Forty identical links form the two tracks of an indoor hobby robot, so 2,000 are used a year. They are joined by stainless pins 1.6 mm in diameter and 22.4 mm long, with a straight knurl of 1.75 mm at the outer end, which also engage the wheels: eight notches hold the pins 17.9 mm from the wheel's axis. The wheel has a toothed band 9.6 mm wide in its middle, reaching 19.2 mm from the axis, and a body 20 mm wide that reaches 14.8 mm. On the robot's side, a gearbox stands 12.5 mm from the wheel's middle. A stalled motor pulls the track with 15.6 N.

Eight notches at 17.9 mm set the pitch: 2 × 17.9 × sin 22.5° = 13.7 mm. At 2,000 a year a one-cavity mould pays, and ABS is tough enough for floor use.

Each link is a 1.7 mm tread, 22.9 mm wide, with two cranked walls. At one end they stand wide as ears, at the other narrow as knuckles, so the next link's knuckles fit between the ears with about 0.4 mm each side. The pin is tight in the ears (1.58 mm) and free in the knuckles (1.8 mm). A moulded hole varies by more than the 0.02 mm of press, so it is the knurl, biting into the outer ear, that keeps the pin in. The ears' outer faces are 22.3 mm apart at the pin, so it ends practically flush.

The tread lies 3.5 mm outside the pin line and clears the wheel's teeth. The walls are hollowed to a 15 mm radius about the wheel, just outside its body. Beside the knuckle holes, four sections of 1.1 × 2.5 mm carry 15.6 N at about 1.4 MPa.

Walls have 1° of draft and ends 4°; the pin holes need slides.

CAD program (CadQuery, mm):

```python
"""Track link. The trailing pin is the x axis and is tight in the ears; the leading pin, one pitch on, turns in the knuckles."""

import math
import cadquery as cq

PITCH = 13.7
TEETH = 8
LINK_W, TREAD_DEPTH, TREAD_T, TREAD_EDGE = 22.9, 5.2, 1.7, 1.2
LINK_GAP, LINK_END_DRAFT, LINK_DRAFT = 0.25, 4, 1
EAR_R, EAR_X, KNUCKLE_X, LINK_WALL = 2, 8.6, 5.7, 2.6
CRANK_FROM, CRANK_TO, LINK_HOLLOW_R, LINK_ROOT_R = 3, 10.7, 15, 0.5
EAR_HOLE = 1.58
KNUCKLE_HOLE = 1.8
PIN_LEAD_IN = 0.3
PITCH_R = PITCH / 2 / math.sin(math.pi / TEETH)


def link_end(z):
    """How far the link's drafted end stands back from its pin at that height."""
    return LINK_GAP - z * math.tan(math.radians(LINK_END_DRAFT))


def link_wall(z):
    """One cranked side wall, seen from inside the loop, at that height."""
    lean, middle = (z + TREAD_DEPTH - TREAD_T) * math.tan(math.radians(LINK_DRAFT)), (CRANK_FROM + CRANK_TO) / 2
    inner, outer = lean, LINK_WALL - lean
    crank = (EAR_X + KNUCKLE_X) / 2
    return (
        cq.Workplane("XY", origin=(0, 0, z))
        .moveTo(EAR_X + inner, -PITCH / 4)
        .lineTo(EAR_X + inner, CRANK_FROM)
        .tangentArcPoint((crank + inner, middle), relative=False)
        .tangentArcPoint((KNUCKLE_X + inner, CRANK_TO), relative=False)
        .lineTo(KNUCKLE_X + inner, PITCH * 5 / 4)
        .lineTo(KNUCKLE_X + outer, PITCH * 5 / 4)
        .lineTo(KNUCKLE_X + outer, CRANK_TO)
        .tangentArcPoint((crank + outer, middle), relative=False)
        .tangentArcPoint((EAR_X + outer, CRANK_FROM), relative=False)
        .lineTo(EAR_X + outer, -PITCH / 4)
        .close()
        .val()
    )


def link_mouths():
    """The lead-ins at the outer ends of the pin holes, on the link's +x side."""
    return cq.Compound.makeCompound([
        cq.Solid.makeCone(
            hole / 2 - PIN_LEAD_IN,
            hole / 2 + PIN_LEAD_IN,
            2 * PIN_LEAD_IN,
            cq.Vector(wall + LINK_WALL - 2 * PIN_LEAD_IN, y, 0),
            cq.Vector(1, 0, 0),
        )
        for y, hole, wall in ((0, EAR_HOLE, EAR_X), (PITCH, KNUCKLE_HOLE, KNUCKLE_X))
    ])


floor = TREAD_T - TREAD_DEPTH
walls = cq.Workplane(obj=cq.Solid.makeLoft([link_wall(floor), link_wall(EAR_R + 1)], True)).mirror("YZ", union=True)
tread = (
    cq.Workplane("XY")
    .box(LINK_W, PITCH * 3 / 2, TREAD_T)
    .edges("|Y")
    .edges("<Z")
    .fillet(TREAD_EDGE)
    .translate((0, PITCH / 2, floor - TREAD_T / 2))
)
link = walls.union(tread)
between_walls = link.faces(cq.selectors.NearestToPointSelector((0, PITCH / 2, 0)))
link = between_walls.edges("not |X").fillet(LINK_ROOT_R)

low = link_end(-TREAD_DEPTH)
side = (
    cq.Sketch()
    .polygon([
        (low, -TREAD_DEPTH),
        (PITCH - low, -TREAD_DEPTH),
        (PITCH - LINK_GAP, 0),
        (PITCH, 0),
        (PITCH, EAR_R),
        (0, EAR_R),
        (0, 0),
        (LINK_GAP, 0),
        (low, -TREAD_DEPTH),
    ])
    .push([(0, 0), (PITCH, 0)])
    .circle(EAR_R)
    .reset()
    .push([(PITCH / 2, PITCH_R * math.cos(math.pi / TEETH))])
    .circle(LINK_HOLLOW_R, mode="s")
    .reset()
    .push([(0, 0)])
    .circle(EAR_HOLE / 2, mode="s")
    .reset()
    .push([(PITCH, 0)])
    .circle(KNUCKLE_HOLE / 2, mode="s")
    .reset()
    .clean()
)
link = link.intersect(cq.Workplane("YZ").placeSketch(side).extrude(LINK_W, both=True))
link = link.cut(link_mouths()).cut(link_mouths().mirror("YZ"))

result = link
```
